- Seals the front edge of a removable hood against the upright bulkhead of an electronics box. The hood comes straight down.
- Datum: the bulkhead's centre line, at its top edge.
- Bulkhead: flat on top to 48 mm each side, then sloping to 21.5 below at 97.6 each side; vertical from there down.
- Hood's underside, at the bulkhead's front face: 6.3 above the datum across the middle. On each side a pane's underside falls from 2.0 above at 58.5 out to 16.5 below at 103.5 out.
- Across the middle the hood drops 1.5 mm over the first 3 mm forward of that face.
- The hood's skirts stand 104.5 out.
- Dripping water and dust; opened for every battery change. 100 needed yearly.

The gap varies along the edge and the hood is lifted often, so the seal must be soft and recover. I use closed-cell foam sheet, 3 mm thick with an adhesive back, cut flat and stuck on the bulkhead's front face.

Its upper edge follows the hood's underside but stands proud of it, so closing the hood presses the foam. The overlap is 1.2 mm under the panes. Across the middle it grows from 0.5 mm at the bulkhead to 2 mm at the foam's front. At 58.5 mm out the edge drops straight down to meet the pane. At the bulkhead's face the pane's edge begins only 56 to 57 mm out; if the foam sloped down from 55 mm, a hole about 1.7 mm wide and 0.6 mm high would stay open beside it on each side, between foam and hood, where dust gets in. The square corner reaches under the pane's edge instead. There the pane presses it by up to 4.8 mm, over a width of about 2 mm, and 11 mm of foam stands free above the bulkhead to take this.

The sides reach 103.5 mm, 1 mm short of the skirts, so these slide past without dragging the foam. The lower edge lies 39 mm below the datum. That leaves 17.5 mm of bonded height even at the bulkhead's low outer corners.

The part in CadQuery (millimetres):

```python
"""Bulkhead gasket, drawn flat: x runs across, y up, and the datum lies at x = 0, y = 184. The adhesive face is z = 0."""

import cadquery as cq

END_GASKET_T = 3
BULKHEAD_GASKET = [(103.5, 145), (103.5, 168.7), (58.5, 187.2), (58.5, 190.8)]  # half of it; its edge is pressed by the hood, and its corner reaches under the pane's edge


def both_halves(half):
    """The corners of a symmetric outline, from those on its right."""
    return [*half, *[(-u, v) for u, v in half[::-1]]]


result = cq.Workplane("XY").polyline(both_halves(BULKHEAD_GASKET)).close().extrude(END_GASKET_T)
```
